This piece turns with a robot's shoulder and ends its swing in both directions, through a urethane pad on each end.

Datum: the shoulder axis and the underside of the housing that carries the piece. On that underside are two M6 threads, 14 mm deep, at 55 mm radius and ±9° from the centre line. A hardened Ø6 dowel stands 10 mm proud on the centre line at 58 mm radius.

The pads are 16 mm wide radially, 18 mm high and 15 mm long, centred at 53.6 mm radius. Their striking faces must lie in the radial planes 31.25° to each side of the centre line.

A crash brings 14 kN on one pad. Room: from 45 to 64 mm radius, and 22 mm down to a fixed plate, screw heads included. Dry, indoors; 600 a year.

The load is a push of 14 kN along the arc, so I make a solid arc-shaped block. It is milled from 42CrMo4 steel bar, quenched and tempered to a yield of at least 650 MPa, and blackened against rust. The blackening's oil is cleaned off the end faces before the pads are glued on.

It runs from 46.5 to 63.5 mm radius and is 20 mm high, which leaves 2 mm over the fixed plate. Each end face is flat and lies 15 mm behind its radial plane, parallel to it. With the pad glued on, the striking face falls in the plane itself and meets its partner squarely. The pad spreads the crash to 14,000 / (16 × 18) = 49 MPa.

The dowel takes the push. Its reamed hole is Ø6.02 and 11 mm deep, so the block slips on and seats fully. Over 10 mm of dowel the hole's wall sees a mean of 233 MPa, well under the steel's yield of 650. Two M6 screws hold the block up, with their heads sunk 6.5 mm so that nothing hangs below it.

Those heads are why the block is of steel. Each Ø10.5 counterbore leaves only 0.58 mm of wall to the end face, right behind the pad. Reckoned as a ring under the pad's 49 MPa, that wall sees about 49 × 5.83 / 0.58 = 490 MPa. In 6061-T6, which yields at about 275, it would cave in onto the screw head in a full crash; the steel's 650 leaves a third in hand.

CAD program (build123d, mm):

```python
"""Stop lug, drawn upside down: z = 0 lies against the housing's underside and z grows downwards; the shoulder axis is at x = y = 0."""

import math
from collections import namedtuple
from build123d import *

UP = (0, 0, 1)
DOWN = (0, 0, -1)
Holes = namedtuple("Holes", "spots way d depth kind blind recess pitch", defaults=("drill", False, None, None))


def tan(degrees):
    return math.tan(math.radians(degrees))


def polar(radius, degrees, centre=(0, 0)):
    return (centre[0] + radius * math.cos(math.radians(degrees)), centre[1] + radius * math.sin(math.radians(degrees)))


def circle_of(diameter, angles, centre=(0, 0)):
    return [polar(diameter / 2, angle, centre) for angle in angles]


def level(spots, z):
    return [(x, y, z) for x, y in spots]


PITCH = {3: 0.5, 4: 0.7, 5: 0.8, 6: 1.0}  # ISO metric coarse
CLEAR = {3: 3.4, 4: 4.5, 5: 5.5, 6: 6.6}
DRILL_POINT = 140
DOWEL_FIT = 0.02  # reamers for m6 dowels
CAST_FILLET = 3
SHOULDER_RANGE = 115
SHOULDER_OVERTRAVEL = 2.5
BUFFER_AT = (60, 0)
BUFFER_D = 16
STOP_R, STOP_W, STOP_BLEND, STOP_SCREW_ANGLE, STOP_DOWEL_D, STOP_DOWEL_L = 55, 17, 4.2, 9, 6, 20
PAD_L = 15
BUFFER_H = 33
STOP_LUG_H = 20
PAD_ANGLE = (180 - SHOULDER_RANGE - SHOULDER_OVERTRAVEL) / 2
STOP_SCREWS = circle_of(2 * STOP_R, (-STOP_SCREW_ANGLE, STOP_SCREW_ANGLE))
BUFFER_BOLT_HOLES = Holes(level(STOP_SCREWS, BUFFER_H), DOWN, CLEAR[6], BUFFER_H, recess=(10.5, 6.5))
BUFFER_DOWEL_HOLE = Holes(level([BUFFER_AT], 0), UP, STOP_DOWEL_D + DOWEL_FIT, STOP_DOWEL_L / 2 + 1, "ream", True)
STOP_LUG_BOLT_HOLES = BUFFER_BOLT_HOLES._replace(spots=level(STOP_SCREWS, STOP_LUG_H), depth=STOP_LUG_H)
STOP_LUG_DOWEL = (STOP_R + 3, 0)
STOP_LUG_DOWEL_HOLE = BUFFER_DOWEL_HOLE._replace(spots=level([STOP_LUG_DOWEL], 0))


def chamfered(corners):
    """The points of a closed profile; a third number chamfers that corner."""
    points = []
    for before, corner, after in zip(corners[-1:] + corners[:-1], corners, corners[1:] + corners[:1]):
        if len(corner) == 2:
            points.append(tuple(corner))
            continue
        for other in (before, after):
            share = corner[2] / math.dist(other[:2], corner[:2])
            points.append((corner[0] + (other[0] - corner[0]) * share, corner[1] + (other[1] - corner[1]) * share))
    return points


def profile(corners, plane=Plane.XZ):
    with BuildSketch(plane) as sketch:
        with BuildLine():
            Polyline(*chamfered(list(corners)), close=True)
        make_face()
    return sketch.sketch


def pitch_of(holes):
    return holes.pitch or PITCH[holes.d]


def pilot_of(holes):
    """Diameter and full depth of the drill that goes before a tap or a reamer."""
    if holes.kind == "tap":
        return holes.d - pitch_of(holes), holes.depth + 3 * pitch_of(holes) * holes.blind
    if holes.kind == "ream":
        return round(holes.d - 0.2, 1), holes.depth + 1.5 * holes.blind
    return holes.d, holes.depth


def cut_holes(*sets):
    for holes in sets:
        drill_d, drill_depth = pilot_of(holes)
        outline = [(0, -0.1), (holes.d / 2, -0.1)]
        if holes.recess:
            recess_d, recess_depth = holes.recess
            outline = [(0, -CAST_FILLET), (recess_d / 2, -CAST_FILLET), (recess_d / 2, recess_depth), (holes.d / 2, recess_depth)]
        if holes.blind:
            outline += [(holes.d / 2, holes.depth), (drill_d / 2, holes.depth), (drill_d / 2, drill_depth),
                        (0, drill_depth + drill_d / 2 / tan(DRILL_POINT / 2))]
        else:
            outline += [(holes.d / 2, holes.depth + 0.1), (0, holes.depth + 0.1)]
        cutter = revolve(profile(outline), Axis.Z, mode=Mode.PRIVATE)
        with Locations(*[Plane(spot, z_dir=holes.way) for spot in holes.spots]):
            add(cutter, mode=Mode.SUBTRACT)


def sharp_corners(sketch):
    """The vertices at which a sketch's outline has a kink."""
    corners = []
    for vertex in sketch.vertices():
        ways = [edge % end for edge in sketch.edges() for end in (0, 1) if (edge @ end - Vector(vertex)).length < 1e-4]
        if len(ways) == 2 and ways[0].cross(ways[1]).length > 0.02:
            corners.append(vertex)
    return corners


def stop_outline(boss):
    """An arc about the shoulder axis; its ends lie one pad's length behind the radial planes in which the pads meet."""
    apex = (PAD_L / math.sin(math.radians(PAD_ANGLE)), 0)
    with BuildSketch() as sketch:
        Circle(STOP_R + STOP_W / 2)
        Circle(STOP_R - STOP_W / 2, mode=Mode.SUBTRACT)
        Polygon(apex, polar(STOP_R, -PAD_ANGLE, apex), polar(STOP_R, PAD_ANGLE, apex), align=None, mode=Mode.INTERSECT)
        if boss:
            with Locations(BUFFER_AT):
                Circle(BUFFER_D / 2)
            fillet(ShapeList(sharp_corners(sketch.sketch_local)).sort_by(Axis.X)[-2:], STOP_BLEND)
    return sketch.sketch


# 42CrMo4, quenched and tempered to a yield of at least 650 MPa, blackened: the counterbores leave only 0.58 mm of wall behind the pads
with BuildPart() as lug:
    extrude(stop_outline(boss=False), STOP_LUG_H)
    cut_holes(STOP_LUG_BOLT_HOLES, STOP_LUG_DOWEL_HOLE)

result = lug.part
```
